A gearbox hangs from its machine by this flange, which also holds the upper bearing of the output shaft. Measure z upward from the gearbox's top face. Below that face the gearbox has an 88 mm bore, and round it six M5 threads on a 100 mm circle, at 30, 90 degrees and so on.

The bearing is 75 mm across and 16 mm wide, with its lower face at z = −14; a 1 mm shim lies on top of it. A 60 × 8 mm shaft seal goes above. The machine's plate rests at z = 14. It has an 85 mm recess, 3.5 mm deep, and six M8 screws come down through it on a 100 mm circle, at 0, 60 degrees and so on. The flange passes on a torque of 160 N m and a bearing load of 4.8 kN. Oil is inside, hose water outside. 200 a year.

Everything here is round about one axis, so I turn the flange from a sawn disc of 6061 and then drill and tap it.

The spigot reaches 14 mm into the gearbox, and most of the bearing sits inside it. That brings the bearing's load straight to the gearbox's bore instead of through the screws. The spigot's wall is 6.5 mm, and 5 mm under the O-ring groove. The 2 mm O-ring lies inside the screw circle, so no screw hole needs sealing.

Torque puts 160/0.05/6 = 530 N on each M5 screw, which clamping friction can hold. The heads sink 5.5 mm deep, half a millimetre below the face, so that the machine's plate lies flat. The M8 threads stand between them and use the full 14 mm of thickness.

The seal is pressed against a 56 mm shoulder and ends 1 mm below the top of the 85 mm pilot. The bearing's seat leaves 0.1 mm of end play above the shim.

The model, in CadQuery:

```python
"""Output flange."""

import math
import cadquery as cq

EDGE, LEAD_IN = 0.5, 1  # chamfers
PILOT = 0.03  # play of a spigot
TIGHT = 0.025  # N7 round the output bearings
CLEAR = {3: 3.4, 4: 4.5, 5: 5.5, 6: 6.6}
REGISTER = 88
ORING_DEEP = 1.5
ORING_GROOVE = 2.7
BEARINGS = {
    "6009": (45, 75, 16), "7203": (17, 40, 12), "7202": (15, 35, 11), "6005": (25, 47, 12), "6004": (20, 42, 12), "6003": (17, 35, 10), "6201": (12, 32, 10)}


def ring_groove(register, z):
    """O-ring groove in a spigot."""
    return register - 2 * ORING_DEEP, z, ORING_GROOVE


BOSS_TOP = 56
UPPER_BEARING_Z = 42
SEAL_D = 60
SEAL_W = 8
FLANGE_D, FLANGE_T, FLANGE_PILOT, FLANGE_PILOT_H, FLANGE_PCD, FLANGE_SCREWS = 115, 14, 85, 3, 100, 6
SEAL_STOP_D = 56  # of the shoulder that the seal is pressed against
HEAD_BORE = 10
FLANGE_SINK = 5.5
OUTPUT_SHIM, END_PLAY = 1, 0.1  # the shim is picked in steps of 0.1 at assembly
OUTPUT_SEAT_D, OUTPUT_BEARING_W = BEARINGS["6009"][1] - TIGHT, BEARINGS["6009"][2]
FLANGE_TOP = FLANGE_T + FLANGE_PILOT_H
FLANGE_SPIGOT = UPPER_BEARING_Z - BOSS_TOP
FLANGE_SHOULDER = FLANGE_SPIGOT + OUTPUT_BEARING_W + OUTPUT_SHIM + END_PLAY
FLANGE_OUTSIDE = [(REGISTER - PILOT, FLANGE_SPIGOT, 0, LEAD_IN, 0), (FLANGE_D, 0, FLANGE_T), (FLANGE_PILOT, FLANGE_T, FLANGE_TOP)]
FLANGE_SEAL_FLOOR = FLANGE_TOP - LEAD_IN - SEAL_W
FLANGE_INSIDE = [
    (OUTPUT_SEAT_D, FLANGE_SPIGOT, FLANGE_SHOULDER, LEAD_IN, 0), (SEAL_STOP_D, FLANGE_SHOULDER, FLANGE_SEAL_FLOOR, EDGE, 0), (SEAL_D, FLANGE_SEAL_FLOOR, FLANGE_TOP, 0, 0.8)]
FLANGE_GROOVES = [ring_groove(REGISTER, -6)]


def polar(r, angle):
    return r * math.cos(math.radians(angle)), r * math.sin(math.radians(angle))


def circle_of(pcd, count, start=0):
    return [polar(pcd / 2, start + 360 * k / count) for k in range(count)]


def contour(steps, inside=False):
    """The corners (r, z) of a turned outside or bore, with a chamfer on each edge that stands out."""
    side, points = -1 if inside else 1, []
    for k, (d, z0, z1, *chamfers) in enumerate(steps):
        rises = [side * (d - steps[n][0]) / 2 if 0 <= n < len(steps) else math.inf for n in (k - 1, k + 1)]
        c0, c1 = (max(min(c, rise), 0) for c, rise in zip(chamfers or (EDGE, EDGE), rises))
        for point in (d / 2 - side * c0, z0), (d / 2, z0 + c0), (d / 2, z1 - c1), (d / 2 - side * c1, z1):
            if not points or math.dist(point, points[-1]) > 1e-6:
                points.append(point)
    return points


FLANGE_SCREWS_AT, FLANGE_HOLES_AT = circle_of(FLANGE_PCD, FLANGE_SCREWS, 30), circle_of(FLANGE_PCD, FLANGE_SCREWS)

flange = (
    cq.Workplane("XZ")
    .polyline([*contour(FLANGE_OUTSIDE), *reversed(contour(FLANGE_INSIDE, inside=True))])
    .close()
    .revolve(360, (0, 0), (0, 1))
)
for floor, z, width in FLANGE_GROOVES:
    flange = flange.cut(cq.Workplane("XY", origin=(0, 0, z)).circle(floor / 2 + 10).circle(floor / 2).extrude(width))

flange = (
    flange.copyWorkplane(cq.Workplane("XY", origin=(0, 0, FLANGE_T)))
    .pushPoints(FLANGE_SCREWS_AT)
    .cboreHole(CLEAR[5], HEAD_BORE, FLANGE_SINK, FLANGE_T)
    .pushPoints(FLANGE_HOLES_AT)  # M8, for the machine that it drives
    .hole(8, FLANGE_T)
)

result = flange
```
